Two free-running side wheels carry a small pool robot. This is the hard part of one, under a soft tyre and a cap. Distances are along the axle from the wall behind the wheel.

- Runs on a fixed acetal pin, 11.7 mm thick at the wall and 12.0 at its head. The head is 15.6 across and lies from 16.6 to 18.6.
- Tyre: 80 mm outside, from 2 to 27, moulded onto this part.
- Cap: 25 mm across, seated at 25.3. Its two legs, 5 wide, reach 10.3 mm from the axis, and their hooks reach 11.0 behind a face at 14. Its round skirt, 21.3 across, reaches 2 mm into the hub from the seat.
- 300 N on the tyre when the robot is set down hard; otherwise a few newtons at about 50 rpm.
- Always wet, with sand about, no lubricant, sun on the deck.
- 200,000 a year.

The load arrives at the middle of the tyre, 14.5 mm from the wall. I put the web there, from 14 to 16.3, so that the rim isn't twisted.

The wheel is moulded in ASA, for sun and pool water. The hub's bore follows the pin's taper with 0.2 mm of room all round, enough for water to rinse sand through. It is 15.9 mm long. The load arrives 1.8 mm from its outer end, so only about 3 × 1.8 = 5.4 mm of it carries the 300 N, with 300 / (12 × 5.4) = 4.6 MPa on average.

Six bent spokes, 8 mm wide, stiffen the web on the outside. They are cored from behind to walls of about 2 mm, since solid ones would sink and cool slowly. The rim is 2.5 mm thick and 22 wide, which gives the tyre a broad seat. A round recess in the hub takes the pin's head and the cap's skirt, and two slots in the web let the cap's legs through.

The part in CadQuery (millimetres):

```python
"""Wheel."""

import cadquery as cq

DRAFT = 1.0
FINE_DRAFT = 0.5  # the hub's recess
RIM_R = (34, 36.5)
RIM_SPAN = (3.5, 25.5)
WEB_SPAN, SPOKES, SPOKE_WIDTH, SPOKE_TOP = (14, 16.3), 6, 8, 24.5
SPOKE_PATH = [(8, 7), (21, 0), (36, 0)]
HUB_R = (10.8, 13)
HUB_TOP = 25.3
CAP_LEG = (9.2, 10.3, 5)
WHEEL_PIN_D = 12


def level(z):
    return cq.Workplane("XY", origin=(0, 0, z))


def stroke(path, width, z, height, taper=0, start=0):
    """Bands of a width along a path, raised from z and repeated round the origin."""
    band = (
        cq.Workplane("XY")
        .newObject([path])
        .toPending()
        .offset2D(width / 2)
        .extrude(height, taper=taper)
        .translate((0, 0, z))
    )
    bands = band.rotate((0, 0, 0), (0, 0, 1), start)
    for k in range(1, SPOKES):
        bands = bands.union(band.rotate((0, 0, 0), (0, 0, 1), start + k * 360 / SPOKES))
    return bands


def turned(points):
    """A solid of revolution about z through (radius, z) points."""
    return cq.Workplane("XZ").polyline(points).close().revolve(360, (0, 0, 0), (0, 1, 0))


def spoke_core():
    """The line along which a spoke is cored out from behind."""
    return cq.Wire.makePolygon([(14.3, 3.6), SPOKE_PATH[1], (RIM_R[0] - 3.5, 0)]).fillet(10)


def make_wheel():
    """About its axis, z outward from the wall behind the wheel."""
    (inner, outer), (low, high), (web_low, web_high) = RIM_R, RIM_SPAN, WEB_SPAN
    spoke = cq.Wire.makePolygon(SPOKE_PATH).fillet(10)
    wheel = stroke(spoke, SPOKE_WIDTH, web_high, SPOKE_TOP - web_high, taper=DRAFT)
    wheel = wheel.union(stroke(spoke, 2, web_high, 3, start=180 / SPOKES))
    wheel = wheel.intersect(cq.Workplane("XY").circle(inner + 1).extrude(30, both=True))

    bore = WHEEL_PIN_D / 2 + 0.2
    wheel = wheel.union(turned([
        (bore - 0.15, 0.4), (bore + 1.8, 0.4), (bore + 2, web_low), (inner - 0.2, web_low),
        (inner, low), (outer - 0.2, low), (outer, web_low), (outer - 0.2, high),
        (inner, high), (inner - 0.2, web_high), (HUB_R[1] + 0.2, web_high),
        (HUB_R[1], HUB_TOP), (bore, HUB_TOP), (bore, web_high),
    ]))

    wheel = wheel.cut(level(web_high).circle(HUB_R[0] - 0.1).extrude(10, taper=-FINE_DRAFT))
    wheel = wheel.cut(
        stroke(spoke_core(), SPOKE_WIDTH - 4.2, web_low, SPOKE_TOP - 2.2 - web_low, taper=DRAFT)
    )
    leg_x = CAP_LEG[1] - 0.9
    return wheel.cut(
        level(web_low)
        .pushPoints([(leg_x, 0), (-leg_x, 0)])
        .rect(2, CAP_LEG[2] + 0.4)
        .extrude(web_high - web_low)
    )


result = make_wheel()
```
